Design what carries the battery under the belly of a spray drone. The pack is 170 x 90 x 230 mm and weighs 4.5 kg. It is dropped in from above through a close-fitting well in the hull, and must come to rest with its underside 147 mm below the belly. Measured from the battery's centre, the belly offers four 8 mm bosses for 3.5 mm tapping screws, 103 mm fore and aft and 32 mm to each side. A 3 g landing presses the pack down with 132 N. It warms up in use and needs air, and everything gets wet with spray and wash water. The yearly need is 2,000.

The battery needs a floor, some guidance and air, so this is an open basket, moulded in one piece from PA6-GF30. Walls and floor are 2.4 mm thick.

The walls lean by 1.5 degrees. That releases the moulding and also leads the pack in: the room is 183 x 103 mm at the mouth and about 175 x 95 mm at the floor. Each long side has two triangular and two four-sided windows, leaving a 12 mm post in the middle and diagonal struts about 11 mm wide, which keep the side from racking. Each end has one tall window. Two 56 mm square openings in the floor let water out and leave a 20 mm bar between them under the pack.

A 3 mm flange carries the four screws, at 132 / 4 = 33 N each. Its underside meets the walls in a 1.5 mm radius, because the load turns the corner there.

The part in CadQuery (millimetres):

```python
"""Battery cage."""

import math
import cadquery as cq


def tan(degrees):
    return math.tan(math.radians(degrees))


def both(*points):
    """Each point on the left and on the right."""
    return [(x, side * y) for x, y in points for side in (-1, 1)]


SEAT = 81.2
FLANGE_FILLET = 1.5
COVER_T = 2
BATTERY = (170, 90, 230)
CAGE_L, CAGE_W, CAGE_T, CAGE_TABS = 188, 108, 2.4, both((-103, 32), (103, 32))
CAGE_H = BATTERY[2] + CAGE_T - SEAT - COVER_T + 0.2


def outline(corners, r):
    """A polygon with its corners rounded."""
    return cq.Sketch().polygon(corners + corners[:1]).vertices().fillet(r)


def centred(length, width, r):
    return cq.Sketch().rect(length, width).vertices().fillet(r)


def drafted(length, width, r, depth, draft, edge):
    """A rounded block from z = 0 down, drawn in by draft degrees, where its edge is rounded."""
    inset = depth * tan(draft)
    top = centred(length, width, r)
    bottom = centred(length - 2 * inset, width - 2 * inset, r - inset)
    return (
        cq.Workplane("XY")
        .placeSketch(top, bottom.moved(cq.Location(cq.Vector(0, 0, -depth))))
        .loft(ruled=True)
        .faces("<Z")
        .edges()
        .fillet(edge)
    )


def cage_room():
    return drafted(CAGE_L - 2 * CAGE_T, CAGE_W - 2 * CAGE_T, 9 - CAGE_T, CAGE_H - CAGE_T, 1.5, 1.5)


low, high = 16 - CAGE_H, -16
side_windows = [[(6, low), (74, low), (6, low + 52)], [(78, low + 12), (79, high), (6, high), (6, low + 66)]]

part = drafted(CAGE_L, CAGE_W, 9, CAGE_H, 1.5, 4.5)
for flange in (centred(CAGE_L + 8, CAGE_W + 8, 12), centred(CAGE_L + 32, CAGE_W - 30, 6)):
    part = part.union(cq.Workplane("XY").placeSketch(flange).extrude(-3))

# The hollow corner between the flange and the walls
part = part.edges(
    cq.selectors.BoxSelector(
        (-CAGE_L / 2 - 1, -CAGE_W / 2 - 1, -3.1), (CAGE_L / 2 + 1, CAGE_W / 2 + 1, -2.9), boundingbox=True
    )
).fillet(FLANGE_FILLET)
part = part.cut(cage_room())

for window in side_windows:
    opening = cq.Workplane("XZ").placeSketch(outline(window, 4)).extrude(CAGE_W, both=True)
    part = part.cut(opening).cut(opening.rotate((0, 0, 0), (0, 0, 1), 180))

end_window = [(-34, low), (34, low), (37, high), (-37, high)]
part = part.cut(cq.Workplane("YZ").placeSketch(outline(end_window, 5)).extrude(CAGE_L, both=True))

part = part.cut(
    cq.Workplane("XY", origin=(0, 0, -CAGE_H))
    .pushPoints([(-38, 0), (38, 0)])
    .placeSketch(centred(56, 56, 10))
    .extrude(CAGE_T)
)
part = part.cut(cq.Workplane("XY").pushPoints(CAGE_TABS).circle(3.9 / 2).extrude(-3))

result = part
```
